- After a drone has landed, its nose settles on this pad, ahead of a camera window in the belly.
- Datum: x aft from the wing's leading edge; z up, with the wing's chord line at z 303.
- Belly on the centre line: z 75 at x -350, 77 at -280, 80 at -210 and 81 at -140. From there it rises outward at 2 degrees to each side. The pad is bonded to it.
- The window starts at x -166. With the body level, the belly there must stay at least 12 mm off flat ground.
- A hard strip, 1 mm thick, will be bonded under a flat lower face.
- Load: at most the drone's whole weight, 160 N.
- Stubble, stones, wet grass.
- Quantity: 120 a year.

A pad that settles on stones should give, and it should weigh almost nothing, so I make it of closed-cell polyethylene foam of about 45 kg/m³, which wet grass can't soak, and leave the wear to the hard strip.

It is 170 mm long and 32 mm wide and ends at x -177, 11 mm ahead of the window. Its corners have a 12 mm radius, so there is no sharp corner to catch in stubble. The whole weight on about 5,300 mm² is 0.03 MPa. This foam takes that at less than a quarter's squeeze, so the pad gives 4 mm at most.

The lower face is flat at z 65. With the strip, the ground is at z 64, about 17 mm below the window, and still about 13 mm below it with the pad squeezed by the whole weight; 12 mm are needed. The upper face follows the belly's line, so the pad grows from about 11 mm at the front to 16 mm at the rear. That curve strays only about 0.5 mm from a straight slope, which the foam takes up, so a flat slanting cut will do and no routing is needed. Across its width the top is straight and fits the belly at the pad's edges; the belly's shallow ridge, about 0.6 mm, presses into the foam.

CAD program (CadQuery, mm):

```python
"""Front skid."""

import math
import cadquery as cq

POD = [(-655, 0, 178, 178, 1, 1), (-646, 22, 157, 204, 1, 1), (-610, 45, 126, 239, 1, 1), (-560, 63, 100, 267, 0.92, 1),
       (-495, 77, 83, 298, 0.88, 0.95), (-420, 85, 75, 322, 0.9, 0.82), (-350, 88, 75, 329, 0.88, 0.7), (-280, 88, 77, 319, 0.7, 0.6),
       (-210, 88, 80, 304, 0.48, 0.55), (-140, 88, 81, 298, 0.36, 0.55), (-40, 88, 81, 298, 0.36, 0.55), (10, 88, 81, 301, 0.36, 0.55),
       (140, 88, 81, 301, 0.36, 0.55), (200, 86, 84, 299, 0.38, 0.55), (265, 80, 92, 294, 0.45, 0.6)]
POD_DRAFT = 2
SKID_X = -262
SKID_L = 170
SKID_W = 32
SKID_Z = 65
SKID_R = 12


def tan(degrees):
    return math.tan(math.radians(degrees))


def spread(start, end, count):
    return [start + (end - start) * k / (count - 1) for k in range(count)]


def around(centre, width):
    return centre - width / 2, centre + width / 2


def pod_row(x):
    """The row at x, on curves through the given rows that never overshoot them."""
    run = [math.sqrt(r[0] - POD[0][0]) for r in POD]
    rates = [[(v - u) / (t - s) for u, v in zip(a, b)] for a, b, s, t in zip(POD, POD[1:], run, run[1:])]
    slopes = [rates[0], *([2 * p * q / (p + q) if p * q > 0 else 0 for p, q in zip(a, b)] for a, b in zip(rates, rates[1:])), rates[-1]]
    s = math.sqrt(x - POD[0][0])
    k = min(sum(r <= s for r in run), len(run) - 1) - 1
    h = run[k + 1] - run[k]
    t = (s - run[k]) / h
    return [(1 + 2 * t) * (1 - t) ** 2 * a + t * (1 - t) ** 2 * h * p + t * t * (3 - 2 * t) * b + t * t * (t - 1) * h * q
            for a, b, p, q in zip(POD[k], POD[k + 1], slopes[k], slopes[k + 1])][1:]


def belly_line(x, width):
    """The belly over a pad's edges; the ridge between them sinks into the pad."""
    return [(v, pod_row(v)[1] + width / 2 * tan(POD_DRAFT)) for v in spread(x[0] - 10, x[1] + 10, 10)]


top = belly_line(around(SKID_X, SKID_L), SKID_W)

outline = (
    cq.Workplane("XY", origin=(SKID_X, 0, 0))
    .box(SKID_L, SKID_W, 100, centered=(True, True, False))
    .edges("|Z")
    .fillet(SKID_R)
)

pad = (
    cq.Workplane("XZ")
    .spline(top)
    .lineTo(top[-1][0], SKID_Z)
    .lineTo(top[0][0], SKID_Z)
    .close()
    .extrude(SKID_W / 2, both=True)
    .intersect(outline)
)

result = pad
```
